Wires from a slip ring have to climb through a fixed hollow shaft into a turning camera head. This part turns with the head, guards the wires from the shaft and takes the slip ring's rotor round with it.

Datum: the pan axis, at the slip ring's mounting face; heights upward.
- Slip ring body: 22 mm across, up to 22 mm. Rotor: 7.8 mm across, up to 31 mm.
- Drive pin on the rotor: 2.5 mm thick, at 28 mm, reaching 7 mm out to one side.
- Fixed shaft: bore 15 mm, from 39 to 131.5 mm.
- Holding plate on the head: 2 mm thick, hole 14.1 mm, top at 134 mm.
- Three leads of 3.5, 3.5 and 2 mm go through with their plugs on, so leave the widest passage possible.
- The slip ring comes up from below, and its pin is hard to see.
- Hardly any torque. 200 a year.

The shaft's bore of 15 mm sets the outside, and the plugs want all the room inside. A stock tube of 14 × 1 mm gives a 12 mm passage and clears the shaft by 0.5 mm all round. Stainless steel doesn't rust on the wires and needs no coating that would rub off.

Sawn to 110 mm, it reaches from the top of the holding plate down to 24 mm. That is 2 mm above the slip ring's body, and the rotor stands inside it.

The tube is glued into the holding plate. The hole's play of 0.1 mm over 2 mm of plate would let it lean by nearly 5 mm at the shaft's lower end, 95 mm further down, and rub there. So a jig holds the tube square to the plate until the glue has set, with its foot well within 0.5 mm of the axis.

One side of the foot has a milled slot, 3 mm wide and 8 mm long, for the 2.5 mm pin. The pin sits 4 mm up, so height errors do no harm. The slot's mouth flares to 9 mm over the first 3 mm, which lets the fitter find the pin by turning it roughly into place. The small play round the pin only delays the rotor by a few degrees. Tumbling takes off the burrs that would cut the leads.

The model, in CadQuery:

```python
"""Drive tube. Leads the slip ring's wires and their plugs up the pan shaft; the flared slot at its foot finds the rotor's pin.
The origin is on the pan axis at the tube's top, 134 mm above the slip ring's mounting face; the foot is at z = -110."""

import cadquery as cq

TUBE_D, TUBE_T, TUBE_L, TUBE_FUNNEL = 14, 1, 110, (9, 3)

TUBE_SLOT = (3, 8, 3.5)  # width, length, depth

(width, length, depth), (mouth, flare) = TUBE_SLOT, TUBE_FUNNEL

tube = cq.Workplane("XY").circle(TUBE_D / 2).circle(TUBE_D / 2 - TUBE_T).extrude(-TUBE_L)

slot = (
    cq.Workplane("YZ", origin=(TUBE_D / 2, 0, -TUBE_L))
    .moveTo(-mouth / 2, 0)
    .lineTo(mouth / 2, 0)
    .lineTo(width / 2, flare)
    .lineTo(width / 2, length - width / 2)
    .threePointArc((0, length), (-width / 2, length - width / 2))
    .lineTo(-width / 2, flare)
    .close()
    .extrude(-depth)
)

result = tube.cut(slot)
```
